This bracket holds the pivot of a sprung wheel arm on a small vehicle. From the pivot's axis as datum, the frame tube that it joins has its flat face 50 mm behind; the tube is 40 mm square and centred at the same height. The arm is 40 mm square, ends 25 mm behind the pivot, and swings 2.8° up and down on a 12 mm pin; its boss measures 51 mm over the bushes' flanges. A spring presses down on the arm's middle line, 310 mm ahead of the pivot. The wheel stands 250 mm ahead and 73 mm to one side of the arm's middle, and its tyre meets the floor 165 mm below the pivot. There it can push with 300 N lengthwise, 190 N sideways and 320 N upward. Splashes and dirt are usual. We build 80 a year.

Two legs on a common back keep the pin square, so I fold one strip of 5 mm S235 into a U and weld its back to the tube. The gap is 52 mm, which leaves the 51 mm boss 1 mm of play. The inside of the back is 45 mm behind the pivot, 20 mm clear of the arm's end.

The wheel's offset loads the legs against each other. The spring doesn't take all of the upward push either: when the wheel also pushes backward, 320 - (320 × 250 - 300 × 165)/310 = 222 N is left for the pivot, or 111 N a leg. The worse leg sees 150 + (300 × 73 + 190 × 250)/57 = 1.37 kN lengthwise, and 111 + (320 × 73 + 190 × 165)/57 = 1.07 kN upward. Together that is 1.74 kN, or 29 MPa on a 12 × 5 mm bearing area. If one leg also takes all 190 N sideways, its 32 × 5 mm section sees about 129 MPa, 45 mm from the pin.

The legs are 32 mm high, so weld fits above and below on the 40 mm tube, and they end in a 16 mm radius round the pin. Folding can't hold two holes in line, so both are reamed in one pass afterwards.

CAD program (build123d, mm):

```python
"""Clevis. About the pivot, which is z."""

from build123d import *

TUBE = 40
BRACKET_T = 5
CASTOR_XS = (-500, 320)
PIVOT_X = 250
PIN_D = 12
CLEVIS_GAP = 52
CLEVIS_H = 32


def outline(*corners):
    """A face through corners (x, y), or (x, y, radius) where they are rounded."""
    points = [c[:2] for c in corners]
    turning = sum(a[0] * b[1] - b[0] * a[1] for a, b in zip(points, points[1:] + points[:1]))
    with BuildSketch() as face:
        Polygon(*(points if turning > 0 else points[::-1]), align=None)
        for x, y, radius in (c for c in corners if len(c) > 2):
            fillet(face.vertices().sort_by_distance((x, y, 0))[0], radius)
    return face.sketch


def bent(path, thickness, radius=None):
    """The section of a bent sheet that lies to the left of path; the inside radius is one thickness unless given."""
    radius = radius or thickness
    points = [Vector(p) for p in path]
    runs = [(b - a).normalized() for a, b in zip(points, points[1:])]
    lefts = [Vector(-run.Y, run.X) for run in runs]
    near, far = [path[0]], [tuple(points[0] + lefts[0] * thickness)[:2]]
    for point, a, b in zip(points[1:], lefts, lefts[1:]):
        other, turns_left = point + (a + b) * thickness / (1 + a.dot(b)), a.cross(b).Z > 0
        near.append((point.X, point.Y, radius + thickness * turns_left))
        far.append((other.X, other.Y, radius + thickness * (not turns_left)))
    return outline(*near, path[-1], tuple(points[-1] + lefts[-1] * thickness)[:2], *far[::-1])


back, half = CASTOR_XS[1] - TUBE / 2 - PIVOT_X, CLEVIS_GAP / 2 + BRACKET_T
with BuildPart() as clevis:
    extrude(Plane.XZ * bent([(-CLEVIS_H, -half), (back, -half), (back, half), (-CLEVIS_H, half)], BRACKET_T), CLEVIS_H / 2, both=True)
    with BuildSketch():
        with Locations((back, 0)):
            SlotCenterToCenter(2 * back, CLEVIS_H)
        Circle(PIN_D / 2, mode=Mode.SUBTRACT)
    extrude(amount=half, both=True, mode=Mode.INTERSECT)

result = clevis.part
```
